Standing in the lower leg's bore, this part of a wearable chair props the seat arm at two knee angles and passes 2.8 kN down, dry (40,000 a year; sizes in mm, back and down from the knee axis). The arm's flat shoulder, between skirts 30.2 apart, stops level 15 down, or 15° steeper with the part 14 lower; below, a bolt 18 wide, its top 133.5 down, slides 9 back to bring pockets 9.2 by 10.1 to 30 and 52 back, the rear one along a 3 deep trough. The bore, centred 41 back, flat at the sides and arched to a radius of 21.8 at front and rear, is 35.8 by 33.8 at 143 down and opens upward 0.5° a side; a 7.5 spring on a 4 pin from the front, 108 down, must lift the part 1, and the bolt's 2.8 ball noses, one to the wearer's right at 29.2 back and one to the left at 34.8, 141 down, must snap it to either end.

Two stop angles need two faces on the head: a level one that ends 52 mm behind the knee, and from there one that falls 15° to the rear. Bevels lead the head between the arm's skirts.

At the level stop the load leaves through two tangs of 8 by 9.2 mm; at the steeper one they sink into the pockets and the stem's underside bears. After draft, chamfers and a cored hole, each tang bears on about 50 mm². They don't share evenly: the level face ends right over the rear tang, which takes all 2.8 kN when the arm presses there, or 56 MPa. Plain nylon that has taken up moisture from the air yields at about 45 MPa, so this calls for glass-filled nylon, which then still bears about 100 MPa. The front tang is 14 mm long. The rear one is 17 mm, to stand on the trough's floor.

Injection moulded with halves that part sideways, the stem is a lattice on a 1.4 mm web. Its front and back follow the bore's taper, with 0.2 mm of play when down. The spring lies in a channel open to the front, on two ledges, and the pin enters through the 4.8 mm slot between them. Two skirts straddle the bolt. Each has a pair of 27° ramps that meet in a crest at mid-travel, so the ball noses push the bolt to one end or the other.

The part in CadQuery (millimetres):

```python
"""Stop strut."""

import math
import cadquery as cq

DRAFT, CORE_DRAFT = 1, 0.5
TUBE_X = 41
LEG_X, LEG_Y, LEG_FLAT = 15.5, 14.5, 9
MOUTH = -371
BORE_PLAY = 0.4
SHOULDER_Z = -15
STRUT_HEAD = (36, 63, -36)  # front, rear, underside
STRUT_CREST, ANGLE_STEP, STRUT_DROP = 52, 15, 14
STRUT_PLAY, STRUT_LIFT = 0.2, 1  # in the bore, when down; unloaded it rises clear of the selector
STRUT_LATTICE = (-38.5, 5, 15.6, (25.8, 55.4))  # top, cells, pitch, lane
SELECTOR_Z = -142.5
SELECTOR_W = 18
SELECTOR_H = 18
SELECTOR_TRAVEL = 9
TANGS = (30, STRUT_CREST)
TANG_L = 8
TANG_W = 9.2
TROUGH = 3
SKIRT_Z, SKIRT_Y, RAMP_ANGLE, RAMP_DEPTH = -142.8, (SELECTOR_W / 2 + 0.25, 13.8), 27, 2.5
SKIRT_RELIEF = 0.2  # the skirts' flats lie so far behind the ramps' crests, so that their draft doesn't wedge the dropped strut on the selector
DETENTS = ((29.2, 1), (34.8, -1))
STRUT_PIN_Z = -108
CHANNEL_TOP = -68
CHANNEL_W = 8
CHANNEL_X = 31.3
PIN_SPARE = 0.5
LATTICE_RIB = 1.2
LATTICE_WEB = 1.4
PIN_D = 4


def leg_section(z, grow):
    """Two flats between two arcs, on the shank's axis; grow moves the arcs outwards, the flats stay."""
    rise = LEG_X - LEG_FLAT
    radius = (LEG_Y**2 + rise**2) / (2 * rise)
    flat = LEG_X - radius + math.sqrt((radius + grow) ** 2 - LEG_Y**2)
    return (
        cq.Workplane("XY", origin=(TUBE_X, 0, z))
        .moveTo(flat, -LEG_Y)
        .threePointArc((LEG_X + grow, 0), (flat, LEG_Y))
        .lineTo(-flat, LEG_Y)
        .threePointArc((-LEG_X - grow, 0), (-flat, -LEG_Y))
        .close()
        .val()
    )


def lattice(first, cells, pitch, lane):
    """The openings between crossed ribs, in (across, along): a diamond and two triangles a pitch."""
    half, last = pitch / 2, first - cells * pitch
    mid = sum(lane) / 2
    slope = math.atan2(pitch, lane[1] - lane[0])
    side, end = LATTICE_RIB / 2 / math.sin(slope), LATTICE_RIB / 2 / math.cos(slope)
    left, right = lane[0] + side, lane[1] - side
    openings = [[(left, z), (right, z), (mid, z + way * (half - end))] for z, way in ((first, -1), (last, 1))]
    for k in range(cells):
        z = first - k * pitch
        high, low = z - end, z - pitch + end
        openings += [[(lane[n], high), (mid - way * side, z - half), (lane[n], low)] for n, way in ((0, 1), (1, -1))]
        if k:
            openings.append([(left, z), (mid, z - half + end), (right, z), (mid, z + half - end)])
    return openings


SELECTOR_TOP = SELECTOR_Z + SELECTOR_H / 2


def bore_play(z, draft=CORE_DRAFT):
    """How far the shank's bore stands off the leg's section."""
    return BORE_PLAY + (z - MOUTH) * math.tan(math.radians(draft))


STRUT_FLOOR = SELECTOR_TOP + STRUT_DROP


def strut_grow(z):
    return bore_play(z - STRUT_DROP) - STRUT_PLAY


def make_stop_strut():
    """The arm's shoulder bears on its head. At 75 degrees its two tangs stand on the selector, at 90 they drop into it."""
    front, rear, under = STRUT_HEAD
    # its front and back follow the bore's taper
    stem = cq.Workplane(obj=cq.Solid.makeLoft([leg_section(z, strut_grow(z)) for z in (SKIRT_Z, under + 1)], True))

    slope = (rear - STRUT_CREST) * math.tan(math.radians(ANGLE_STEP))
    points = [(STRUT_CREST, SHOULDER_Z), (rear, SHOULDER_Z - slope), (rear - 1, under), (TUBE_X - LEG_X + 0.1, under - 1), (front, SHOULDER_Z)]
    head = cq.Sketch().polygon([*points, points[0]])
    for n, r in ((1, 3), (2, 5), (4, 2)):
        head = head.reset().vertices(cq.NearestToPointSelector((*points[n], 0))).fillet(r)
    body = cq.Workplane("XZ").placeSketch(head.reset()).extrude(LEG_Y + 0.1, both=True, taper=CORE_DRAFT)

    # bevels lead the head between the arm's skirts
    for way in (1, -1):
        bevel = (
            cq.Workplane("YZ")
            .polyline([(way * (LEG_Y - 1.2), SHOULDER_Z), (way * (LEG_Y + 0.8), SHOULDER_Z), (way * (LEG_Y + 0.8), SHOULDER_Z - 5)])
            .close()
            .extrude(rear + 1)
        )
        body = body.cut(bevel)
    body = body.union(stem)

    openings = lattice(*STRUT_LATTICE)
    for x0, x1, x2 in ((front + 2, front - 6, 42), (44.4, 44.4, 50), (52.4, 52.4, rear - 3)):
        openings.append([(x1, under + 2), (x2, under + 2), (x2, SHOULDER_Z - 5), (x0, SHOULDER_Z - 5)])
    for way in (1, -1):
        pockets = cq.Workplane("XZ").workplane(offset=way * (LEG_Y + 0.2))
        for opening in openings:
            pockets = pockets.polyline(opening).close()
        body = body.cut(pockets.extrude(-way * (LEG_Y + 0.2 - LATTICE_WEB / 2), taper=CORE_DRAFT))

    # The lifting spring is laid in its channel, where it stands preloaded on two ledges. The pin goes in under it, through the slot between them.
    ledge = STRUT_PIN_Z + PIN_D / 2 - STRUT_LIFT
    low = ledge - PIN_D - PIN_SPARE
    boss = (
        cq.Workplane("XZ")
        .center(CHANNEL_X - 4.4, (CHANNEL_TOP + low) / 2)
        .rect(12, CHANNEL_TOP - low + 4)
        .extrude(CHANNEL_W / 2 + 1.6, both=True, taper=DRAFT)
    )
    body = body.union(stem.intersect(boss))
    spread = 2 * 10 * math.tan(math.radians(CORE_DRAFT))
    for width, bottom, top in ((CHANNEL_W, ledge, CHANNEL_TOP), (PIN_D + 0.8, low, ledge + 1)):
        channel = (
            cq.Workplane("YZ", origin=(CHANNEL_X - 10, 0, (bottom + top) / 2))
            .rect(width + spread, top - bottom + spread)
            .extrude(10, taper=CORE_DRAFT)
        )
        body = body.cut(channel)

    # Two skirts straddle the selector. Each has two ramps that meet in a crest, so that the plungers throw the selector to one end or the other.
    run = RAMP_DEPTH / math.tan(math.radians(RAMP_ANGLE))
    sides = []
    for x, side in DETENTS:
        crest, face, floor = x + SELECTOR_TRAVEL / 2, side * SKIRT_Y[0], side * (SKIRT_Y[0] + RAMP_DEPTH)
        flat = face + side * SKIRT_RELIEF
        sides.append([(TUBE_X - 20, floor), (crest - run, floor), (crest, face), (crest + run, floor),
                      (crest + run + 2, floor), (crest + run + 3, flat), (TUBE_X + 20, flat)])
    gap = (
        cq.Sketch()
        .polygon([*sides[0], *sides[1][::-1], sides[0][0]])
        .vertices(cq.selectors.BoxSelector((TUBE_X - LEG_X, -SKIRT_Y[0] - 1, -1), (TUBE_X + LEG_X, SKIRT_Y[0] + 1, 1)))
        .fillet(0.4)
        .reset()
    )
    body = body.cut(cq.Workplane("XY", origin=(0, 0, SKIRT_Z)).placeSketch(gap).extrude(STRUT_FLOOR - SKIRT_Z, taper=CORE_DRAFT))
    body = body.cut(
        cq.Workplane("XY", origin=(0, 0, STRUT_FLOOR))
        .pushPoints([(TUBE_X, way * (SKIRT_Y[1] + 5)) for way in (1, -1)])
        .rect(40, 10)
        .extrude(-40)
    )

    section = cq.Sketch().rect(TANG_L, TANG_W).vertices().fillet(1).reset()
    for x, length in zip(TANGS, (STRUT_DROP, STRUT_DROP + TROUGH)):
        tang = (
            cq.Workplane("XY", origin=(x, 0, STRUT_FLOOR))
            .placeSketch(section)
            .extrude(-length, taper=CORE_DRAFT)
            .faces("<Z")
            .edges()
            .chamfer(0.3)
        )
        core = cq.Solid.makeCone(1.6, 1.3, length + 0.8, pnt=cq.Vector(x, 0, STRUT_FLOOR - length))
        body = body.union(tang).cut(cq.Workplane(obj=core))
    return body


result = make_stop_strut()
```
